A drone's folding arm has two upright side plates, 35 mm apart inside and at most 38 mm outside, as their root folds between two hub ribs 38.2 mm apart; 3,600 plates are needed a year. With x from the hub's axis and y from the arm's middle, keyed 5 mm spigots with a flat 2.1 mm above their axis enter at the pivot (112, -18) and the lock (98.9, 6.7). A level web, 1.5 mm thick, runs at y = 0 with 5 mm tabs at x = 96, 116, 145 to 345 every 25, 365, 397 and 430. Two more webs start at (129.5, 14), rising 5.5°, with tabs 5.5, 23.5, 46 and 71 along, and at (219, 19.2), falling 6°, with tabs 5.5, 31, 56 and 88 along. The motor at x = 415 lifts 10 N; its 50 mm bell begins at y = 10.7. A deck edge at x = 88, between y = -3.25 and -0.75, must stop the arm when level and when 60° down.

Thrust bends the arm most toward the hub, so the plate is deep there and low at the motor. It arches to y = 27.5 near x = 220, about 42 mm deep, and falls to a 15 mm end. Under the bell it stays below y = 9.

I route it from 1.5 mm black G10 glass-epoxy sheet. Two rows of windows near the tip and three at the crown leave chords and slanted bars. Eleven screw holes along both edges take standoffs to the other side; one, at x = 435, puts its standoff right under the web to prop the motor seat.

The root does the stopping. A heel at y = -0.75 lies on the deck when the arm is level, and a spur meets the deck's underside at 60°. The spigot holes are D-shaped with 0.1 mm of play, so the spigots can't spin.

The level web's slots are 1.7 mm high with their upper edge on its top face, so thrust finds no play. Two spare slots at y = -6.7 take a second motor seat.

The part in build123d (millimetres):

```python
"""Arm side."""

import math
from build123d import *

def polar(radius, angle, centre=(0, 0)):
    return centre[0] + radius * math.cos(math.radians(angle)), centre[1] + radius * math.sin(math.radians(angle))


THIN, THICK = 1.5, 2.5
WINDOW_R = 1.5
TAB = 5
PLAY = 0.2
ROW_PLAY = 0.1  # along the slots of the motor seat, whose tabs enter several in a row
THIN_SLOT = THIN + PLAY
LEAD_IN = 0.5
CORNER_D, CORNER_INSET = 0.8, 0.25  # a slot's corners are drilled out, so that a square tab enters
RELIEF_R = 0.8  # rounds the two corners of a D-shaped spigot hole
SCREW_HOLE = 3.2
STANDOFF_D = 5
CHANNEL = 35  # between the sides of an arm or a leg
ARM_WIDTH = CHANNEL + 2 * THIN
RIB_GAP = ARM_WIDTH + PLAY  # no bar spans it near the fold, so the ribs spring to the arm's true width
SADDLE_POST, SPACER = 20, 5
SADDLE_Z = 259  # undersides, from the floor
GEAR_Z = SADDLE_Z + THICK + SADDLE_POST
LOWER_DECK_Z = GEAR_Z + THICK + SPACER
MIDDLE_DECK_Z = LOWER_DECK_Z + THICK + RIB_GAP
ARM_Z = MIDDLE_DECK_Z + THICK + THIN / 2  # middle of the arm web
PIVOT = (112, -18)
LOCK_RADIUS, LOCK_ANGLE, FOLD = 28, 118, 60
LOCK_SPREAD = polar(LOCK_RADIUS, LOCK_ANGLE, PIVOT)
SPIGOT_D = 5
SPIGOT_FLAT = 2.1
SPIGOT_PLAY = 0.1
ARM_END, ARM_END_TOP, ARM_END_BOTTOM, ARM_END_R = 439, 5, -10, 3
ARM_ARCH = [(97, 13.5), (220, 27.5), (336, 16.7)]
ARM_NECK = (386, 9.7)
ARM_SCALLOPS = [(393, -13.5), (358, -12.5), (316, -17), (277, -14.8), (240, -17), (200, -14.3), (160, -18), (138, -21.5), (120, -23.4)]
HEEL = [(90, -THIN / 2), (81, -THIN / 2), (81, 3)]  # spread, it lies on the middle deck
SPUR_TIP, SPUR_LAND = 84.5, MIDDLE_DECK_Z - ARM_Z
SPUR_FOLDED = [(SPUR_TIP, -6), (SPUR_TIP, SPUR_LAND), (89, SPUR_LAND)]  # folded, it lies under that deck
SPUR_BACK, THROAT, ROOT_R = (100, -35.5), (108, -13), 5
ARM_STANDOFFS = [(163, 20.5), (212, 23), (262, 21.5), (314, 14.3), (389, 4.5), (435, -(THIN + STANDOFF_D) / 2),
                 (386, -7.5), (324, -11), (272, -10.5), (223, -10.7), (172, -11.3)]  # the one at the tip props the motor seat
SILL = 3.3  # from the middle of the web to the windows above and below it
ARM_WINDOWS = [
    [(222, 21.2), (237, 20.3), (235.7, 24), (221, 24.6)],
    [(239.8, 20), (257.5, 18), (255.5, 22.8), (238.3, 23.8)],
    [(268.5, 16.6), (288, 14.6), (286, 20.4), (266.5, 22.2)],
    [(292.5, 14.2), (309.5, 12.6), (307.5, 17.5), (290.5, 19.9)],
    [(135, SILL), (164, SILL), (161, 13.3), (135, 8.5)],
    [(173, SILL), (191, SILL), (188, 16), (169, 14.3)],
    [(194.5, SILL), (211, SILL), (208, 17), (191.5, 16.3)],
    [(222, SILL), (241.5, SILL), (238.5, 14.7), (218.5, 16.7)],
    [(245, SILL), (262.5, SILL), (260, 12.4), (242, 14.3)],
    [(272.5, SILL), (291.5, SILL), (289.5, 9.3), (270.5, 11.2)],
    [(295, SILL), (312.5, SILL), (311, 7), (293, 8.8)],
    [(325, SILL), (343, SILL), (340, 12), (320, 15.3)],
    [(347.5, SILL), (365, SILL), (363, 8.8), (344.5, 11.3)],
    [(368.5, SILL), (383, SILL), (382.5, 7), (367, 8.4)],
    [(123, -19), (142, -17), (127, -8)],
    [(131, -SILL), (165, -SILL), (168, -12.7), (152, -15)],
    [(174.5, -SILL), (191, -SILL), (192, -11.2), (177.5, -12)],
    [(194, -SILL), (213, -SILL), (217, -11.6), (195, -11.2)],
    [(226, -SILL), (242, -SILL), (239.5, -13.3), (228.5, -12.5)],
    [(245.5, -SILL), (264, -SILL), (267, -11.4), (243, -13)],
    [(276, -SILL), (293, -SILL), (291.5, -11.6), (278, -11.3)],
    [(296.5, -SILL), (314, -SILL), (318.5, -13.3), (294.5, -11.8)],
    [(327.5, -SILL), (344, -SILL), (343, -9.2), (330, -10.8)],
    [(347, -SILL), (379, -SILL), (380.5, -8.7), (346.5, -8.5)],
]
SPARE_SLOTS = [(394, -6.7), (427, -6.7)]  # the second level of the double motor mount
WEB_BARS = [*range(145, 346, 25), 365]
LADDER_TABS, SEAT_TABS = [96, 116, *WEB_BARS], [397, 430]
INNER_WEB_START, INNER_WEB_SLOPE, INNER_WEB_BARS = (129.5, 14), 5.5, [5.5, 23.5, 46, 71]
OUTER_WEB_START, OUTER_WEB_SLOPE, OUTER_WEB_BARS = (219, 19.2), -6, [5.5, 31, 56, 88]


def unfolded(points):
    """Where points of a folded arm lie when it is spread."""
    return [tuple(Vector(PIVOT) + (Vector(p) - Vector(PIVOT)).rotate(Axis.Z, FOLD))[:2] for p in points]


def along(start, slope, stations):
    """Places on a sloping line, each turned along it."""
    return [Location(polar(s, slope, start), slope) for s in stations]


def corners_at(sketch, *points):
    return [sketch.vertices().sort_by_distance(p)[0] for p in points]


def windows(*outlines):
    """Windows with round corners, one for each list of corner points."""
    with BuildSketch() as sketch:
        for corners in outlines:
            with BuildLine():
                FilletPolyline(*corners, radius=WINDOW_R, close=True)
            make_face()
    return sketch.sketch


def slot(length, width):
    """A square-ended slot with drilled corners."""
    with BuildSketch() as sketch:
        Rectangle(length, width)
        with GridLocations(length - 2 * CORNER_INSET, width - 2 * CORNER_INSET, 2, 2):
            Circle(CORNER_D / 2)
    return sketch.sketch


def spigot_hole():
    """The D-shaped hole that keeps a lock standoff from turning."""
    with BuildSketch() as sketch:
        Circle((SPIGOT_D + SPIGOT_PLAY) / 2)
        split(bisect_by=Plane.XZ.offset(-SPIGOT_FLAT - SPIGOT_PLAY / 2))
        fillet(sketch.vertices().group_by(Axis.Y)[-1], RELIEF_R)
    return sketch.sketch


def lead_in(length, sheet):
    """The wedge that chamfers the top of an edge which lies along x and faces +y."""
    with BuildPart() as wedge:
        with BuildSketch(Plane.YZ):
            Polygon((0, sheet - LEAD_IN), (0, sheet), (-LEAD_IN, sheet), align=None)
        extrude(amount=length / 2, both=True)
    return wedge.part


with BuildPart() as side:
    with BuildSketch() as outline:
        with BuildLine():
            arch = ThreePointArc(*ARM_ARCH)
            TangentArc(ARM_ARCH[-1], ARM_NECK, tangent=arch % 1)
            Polyline(ARM_NECK, (ARM_END, ARM_END_TOP), (ARM_END, ARM_END_BOTTOM), ARM_SCALLOPS[0])
            for k in range(0, len(ARM_SCALLOPS) - 1, 2):
                ThreePointArc(*ARM_SCALLOPS[k:k + 3])
            Polyline(ARM_SCALLOPS[-1], SPUR_BACK, *unfolded(SPUR_FOLDED), THROAT, *HEEL, ARM_ARCH[0])
        make_face()
        fillet(outline.vertices().group_by(Axis.X)[-1], ARM_END_R)
        fillet(corners_at(outline, ARM_SCALLOPS[-1], SPUR_BACK, THROAT), ROOT_R)
    extrude(amount=THIN)
    with Locations(Location(HEEL[-1], 90)):  # leads the arm in between its ribs
        add(lead_in(2 * math.dist(*HEEL[1:]), THIN), mode=Mode.SUBTRACT)
    extrude(windows(*ARM_WINDOWS), amount=THIN, dir=(0, 0, 1), mode=Mode.SUBTRACT)
    with BuildSketch():
        with Locations(*[(x, -PLAY / 2) for x in SEAT_TABS], *SPARE_SLOTS):  # thrust bears on the slots' upper edges
            add(slot(TAB + ROW_PLAY, THIN_SLOT))
        with Locations(*[(x, -PLAY / 2) for x in LADDER_TABS],
                       *along(INNER_WEB_START, INNER_WEB_SLOPE, INNER_WEB_BARS),
                       *along(OUTER_WEB_START, OUTER_WEB_SLOPE, OUTER_WEB_BARS)):
            add(slot(TAB + PLAY, THIN_SLOT))
        with Locations(PIVOT, LOCK_SPREAD):
            add(spigot_hole())
    extrude(amount=THIN, dir=(0, 0, 1), mode=Mode.SUBTRACT)
    with Locations(ARM_STANDOFFS):
        Hole(SCREW_HOLE / 2)

result = side.part
```
